Behind a robot's elbow, cables drop to the rear of three servomotors. Something has to hold the end of the bundle and an air-hose joint, without being fixed to a motor.

Measure from the first of two M6 threads, 26 mm apart in a row pointing backward, in the top of the motors' mounting plate.
- The plate supports the part to about 49 mm behind the datum.
- The motors' tops lie at least 6 mm below the plane of that top, and their rear ends 237 mm behind the datum. The motors lie level, but the plate's top falls 1.2° toward the rear.
- A 28 mm bundle hangs upright behind the motors, its middle 260 mm back, in line with the threads. It is strapped on with ties.
- A pipe clip, 24 × 40 mm, stands on top 100 mm back and 28 mm to one side of the threads. Its two M4 screws are 30 mm apart across the row.
- Load: 50 N at the bundle.
- Quantity: 600 a year.

The bracket reaches over the motors as a flat strip and turns down behind them. It is 4 mm S235, laser-cut, bent once, tapped, tumbled and powder-coated.

The strip is 70 mm wide. From the plate's edge to the bundle the lever is about 211 mm, so 50 N gives 10.6 N m and 57 MPa. It sags by about 2 mm, which the gap over the motors allows.

The leg's inner face is 242 mm back. With the slope of the plate's top it leans 1 mm toward the motors, and its tip clears them by about 4 mm. It hangs 50 mm down from the foot's underside. Two 6 mm holes, 24 mm apart, let a tie pass round the bundle.

The pipe clip's M4 threads are cut straight into the sheet, so no nuts have to be held in the narrow gap over a motor. The two foot holes lie to one side of the strip's middle line, which leaves the other side free for the clip.

The part in CadQuery (millimetres):

```python
"""Tail bracket. Reaches from the motor plate over the wrist motors, and carries the air union and the harness's tail.
x runs backward from the datum thread, which lies at y = -14; y = 0 is the strip's middle line, and z = 0 the foot's underside."""

import cadquery as cq

CLEAR = {3: 3.4, 4: 4.5, 5: 5.5, 6: 6.6, 8: 9, 10: 11, 12: 13.5, 16: 17.5, 24: 26}
TAIL_SCREWS = [(0, -14), (26, -14)]

# A bent strip: its foot runs from heel to face along x, its leg stands so high on it (or hangs), and ties pass the leg's holes.
ANGLE_SHEET, TIE_HOLE = 4, 6
wide, heel, face, high, ties = 70, -12, 246, -50, [(y, -26) for y in (-26, -2)]
CLIP_AT, CLIP_SCREWS = (100, 14), [(0, -15), (0, 15)]

t = ANGLE_SHEET

part = (
    cq.Workplane("XZ")
    .moveTo(heel, t)
    .lineTo(face - 2 * t, t)
    .tangentArcPoint((face, -t), relative=False)
    .lineTo(face, high)
    .lineTo(face - t, high)
    .lineTo(face - t, -t)
    .tangentArcPoint((face - 2 * t, 0), relative=False)
    .lineTo(heel, 0)
    .close()
    .extrude(wide / 2, both=True)
)

# foot
part = (
    part.copyWorkplane(cq.Workplane("XY", origin=(0, 0, t)))
    .pushPoints(TAIL_SCREWS)
    .hole(CLEAR[6], t + 1)
)

# ties
part = (
    part.copyWorkplane(cq.Workplane("YZ", origin=(face, 0, 0)))
    .pushPoints(ties)
    .hole(TIE_HOLE, t + 1)
)

# clip screws
part = (
    part.copyWorkplane(cq.Workplane("XY", origin=(*CLIP_AT, t)))
    .pushPoints(CLIP_SCREWS)
    .hole(4, t + 2)
)

result = part
```
